This plate is the foot of a pedestal that carries a small robot arm. Take its centre as datum. The pedestal's column, a 190.5 mm square tube of S235 with a 4.76 mm wall, stands centred on top. Below is a flat concrete floor with four M16 anchors at ±140 mm in both directions; their nuts are tightened from above with a socket.

In a hard move the arm puts an overturning moment of up to 900 N m on the plate, in any direction, and twists it with 333 N m. The whole machine weighs 85 kg. Any tilt here is magnified at the tool, about 1 m out, so stiffness matters more than strength. The plate must stay within 400 x 400 mm. It stands indoors in a furniture works. We need 2,000 a year.

The anchors and column fix the pattern, so what I have to choose is outline, thickness and material. I take S235, which welds to the column without trouble, and laser-cut it flat with its holes. The finished pedestal is painted as one.

The plate is 340 mm square, which leaves 30 mm from each anchor's centre to the edge. The corners have a 20 mm radius, kinder to shins. The holes are 18 mm, to allow for anchors set slightly out of place.

The overturning pull is worst across a diagonal, where one anchor takes it alone: 900 / 0.396 = 2.3 kN, 69 mm beyond the column's rounded corner. The plate is 223 mm wide across that corner. At 12.7 mm thickness it bends there with about 26 MPa and lifts roughly 0.04 mm at the anchor. Half the thickness would still hold, but would lift eight times as far, and the tool would show it. So stiffness sets the 12.7 mm.

The model, in FreeCAD:

```python
"""Floor plate."""

import FreeCAD as App
import Part
from FreeCAD import Vector


def grid(us, vs):
    return [(u, v) for u in us for v in vs]


FLOOR_PLATE, FLOOR_PLATE_T, ANCHORS = 340, 12.7, grid((-140, 140), (-140, 140))


def holes(points, d):
    return [Part.makeCylinder(d / 2, FLOOR_PLATE_T, Vector(x, y, 0)) for x, y in points]


plate = Part.makeBox(FLOOR_PLATE, FLOOR_PLATE, FLOOR_PLATE_T,
                     Vector(-FLOOR_PLATE / 2, -FLOOR_PLATE / 2, 0))
corners = [e for e in plate.Edges
           if abs(e.BoundBox.ZLength - FLOOR_PLATE_T) < 0.01]
plate = plate.makeFillet(20, corners)
plate = plate.cut(holes(ANCHORS, 18))

result = plate.Solids[0]
Part.show(result)
```
